Grit and splashes get up between a fixed column and the sleeve that slides over it. Close that gap at the sleeve's lower end.

- Column: 156 mm square, painted, corners chamfered by 17 mm and rounded to 5 mm.
- Sleeve: 170 mm square outside, corners 6 mm, walls 2.5 mm. Its end face is flat, and the part is fixed there.
- Travel 300 mm at 20 mm/s, a few dozen times a day.
- The lift has little force to spare, so the part must not grip the column.
- Sun, rain, -10 to +40 °C.
- One per robot, 60 a year.

A flat rubber frame does this with no tool. I cut it by laser from 1 mm EPDM sheet, which stands sun and rain.

The opening follows the column's outline, chamfers included, 0.1 mm larger all round. It closes the 4.5 mm gap almost fully, but 0.1 mm is less than the extruded column varies: about ±0.8 mm in width, or 0.4 mm a side. A wide column squeezes a 4.4 mm strip of 3 mm sheet by 0.3 mm. At 4 MPa, over 122 mm of flat and 3 mm of thickness, that is 100 N a side, and some 200 N of drag in all at a friction of 0.5. So the sheet is 1 mm: a strip that thin bends aside at about 5 N a side, which makes some 10 N of drag in all. An undersized lip would seal better against standing water; here there is only splash and grit.

Outside, the frame is 169 mm square with 6 mm corners, 0.5 mm inside the sleeve's faces, so no rubber edge shows or catches. That leaves 2 mm of the sleeve's wall to glue on along the sides. The free strip inside is 4.4 mm wide and 1 mm thick. On a wide column it can flip over when the sleeve reverses; that takes at most a third of the 200 N above, and only for a moment.

CAD program (OpenSCAD, mm):

```openscad
// Sleeve wiper.

$fn = 96;

TUBE = 156;
TUBE_CHAMFER = 17;
SLEEVE = 170;
SLEEVE_R = 6;
WIPER_T = 1;  // thin enough to bend aside on a wide column

eps = 0.01;

// The outline of the fixed column.
module tube_plan(grow = 0) {
    offset(r = 5 + grow)
        offset(delta = -5)
            intersection() {
                square(TUBE, center = true);
                rotate(45)
                    square((TUBE - TUBE_CHAMFER) * sqrt(2), center = true);
            }
}

module wiper() {
    difference() {
        linear_extrude(WIPER_T)
            offset(r = SLEEVE_R)
                square(SLEEVE - 1 - 2 * SLEEVE_R, center = true);
        translate([0, 0, -eps])
            linear_extrude(WIPER_T + 2 * eps)
                tube_plan(0.1);
    }
}

wiper();
```
